An aircraft's recovery parachute leaves through its deck. Until then a lid must keep rain out and lie smooth in the airstream. When its front edge is released, the lid rises about its rear edge and flies off.

- Deck outside: flat at height 875, x ±135, then corners of 30 mm radius down to flanks at ±165.
- Opening: x ±130, stations 1413 to 1945, counted aft.
- Also to be covered: four 25 mm rope notches in the opening's edges, centred at x ±139, stations 1422 and 1920.
- Screw heads on the flanks reach up to height 840.
- A separate stiffening frame bears on the underside: x ±120, stations 1427 to 1916. Round the hook it is open, between x ±106 and as far aft as station 1467, where its first crossbar begins; that bar ends at 1481.
- A tongue bonded to the underside, x ±30, stations 1916 to 1943, hooks under the deck behind the opening. It holds the lid's rear edge down until the front rises.
- The latch hook has two M3 threads at x ±13, station 1450. The latch holds it down at station 1428.
- Lift at the hook: 120 N at most.
- Make 12 a year.

The lid flies away, so it should be light, and a separate frame already gives it stiffness, except round the hook. I use 0.61 mm 5052 aluminium, cut by laser and rolled along both sides.

A flat plate would leave the rope notches partly open, since they reach into the deck's rounded corners. The lid therefore wraps 65° round each corner and ends in a 2 mm straight lip. Its inside radius equals the deck's 30 mm, so it rests on the skin. The lips stop at about height 856, clear of the screw heads.

It runs from station 1403 to 1947. That laps the opening by 10 mm in front, against rain driven by the airstream. At the rear it laps only 2 mm, a short heel on which the lid can roll as its front rises. Two 3.4 mm holes take the hook's screws.

The sheet alone would be too weak at the hook. Up to 120 N must cross 39 mm to the frame's first crossbar; the side bars are too far off to help much. Even if all 212 mm between them share the load, the stress is 120 × 39 / (212 × 0.61² / 6) = 356 MPa, and 5052-H32 yields at about 190. The sheet would bend and let the front edge gape. So a 1.9 mm plate of the same aluminium is bonded on top, x ±120, stations 1403 to 1481, where that crossbar ends. At 2.51 mm together, the same sum gives 21 MPa, for 92 g more. The plate's front edge is bevelled for the airstream, 1.5 mm high over a length of 6 mm. The two screw holes pass through plate and sheet; an M3 × 6 screw leaves 3.5 mm for the hook's threads.

The part in build123d (millimetres):

```python
"""Parachute lid."""

from functools import cache
from math import copysign, cos, radians, sin
from build123d import *

CLEAR = {3: 3.4, 4: 4.5, 5: 5.5, 6: 6.6, 10: 10.5, 12: 12.2, 16: 16.5}
THIN = 0.61
SHEET = 1.9
HALF = 165
DECK = 875
DECK_R = 30
LID_FROM = 1403
LID_TO = 1947
LID_WRAP = 65
DOUBLER_HALF, DOUBLER_TO = 120, 1481  # as wide as the frame, and back to the rear of its first crossbar
DOUBLER_BEVEL = (6, 1.5)  # length and height
CATCH_SCREWS = [(k * 13, 1450) for k in (-1, 1)]
Y = Vector(0, 1, 0)
Z = Vector(0, 0, 1)


def polar(length, angle):
    return Vector(length * cos(radians(angle)), length * sin(radians(angle)))


def trace(start, heading, steps, inset=0.0):
    """The edges of a run of (flat, radius, turn) steps, moved inset to its left."""
    at, edges = Vector(start), []
    for flat, radius, turn in steps:
        aside = polar(inset, heading + 90)
        if flat:
            edges.append(Edge.make_line(at + aside, at + aside + polar(flat, heading)))
            at += polar(flat, heading)
        if turn:
            reach = copysign(radius, turn)
            centre = at + polar(reach, heading + 90)
            edges.append(Edge.make_three_point_arc(*(centre + polar(reach - inset, heading - 90 + turn * f) for f in (0, 0.5, 1))))
            heading += turn
            at = centre + polar(reach, heading - 90)
    return edges


def folded(start, heading, steps, thickness):
    """The section of a folded sheet that lies left of the run."""
    a, b = trace(start, heading, steps), trace(start, heading, steps, thickness)
    return Face(Wire([*a, Edge.make_line(a[-1] @ 1, b[-1] @ 1), *b[::-1], Edge.make_line(b[0] @ 0, a[0] @ 0)]))


def prism(section, start, end, plane=Plane.XY, mode=Mode.ADD):
    """Extrudes a section that is drawn on the plane from start to end along its normal."""
    extrude(plane.offset(start) * section, amount=end - start, dir=plane.z_dir, mode=mode)


def holes(d, centres, way=Z, length=40):
    """Round holes along way, each as long to either side of its centre."""
    with Locations(*(Plane(Vector(c), z_dir=way) for c in centres)):
        Cylinder(d / 2, length, mode=Mode.SUBTRACT)


def deck_holes(d, places, height=DECK):
    holes(d, [(x, height, s) for x, s in places], Y, 12)


@cache
def make_parachute_lid():
    r, heading = DECK_R + THIN, 180 - LID_WRAP
    start = Vector(HALF - DECK_R, DECK - DECK_R) + polar(r, heading - 90) - polar(2, heading)
    with BuildPart() as lid:
        prism(folded(start, heading, [(2, r, LID_WRAP), (2 * (HALF - DECK_R), r, LID_WRAP), (2, 0, 0)], THIN), LID_FROM, LID_TO)
        # The doubler leads the hook's pull to the frame; it is bonded on, and drawn as one with the sheet
        low, high, (run, rise) = DECK + THIN, DECK + THIN + SHEET, DOUBLER_BEVEL
        doubler = [(low, LID_FROM), (high - rise, LID_FROM), (high, LID_FROM + run), (high, DOUBLER_TO), (low, DOUBLER_TO)]
        prism(Face(Wire.make_polygon(doubler)), -DOUBLER_HALF, DOUBLER_HALF, Plane.YZ)
        deck_holes(CLEAR[3], CATCH_SCREWS)
    return lid.part


result = make_parachute_lid()
```
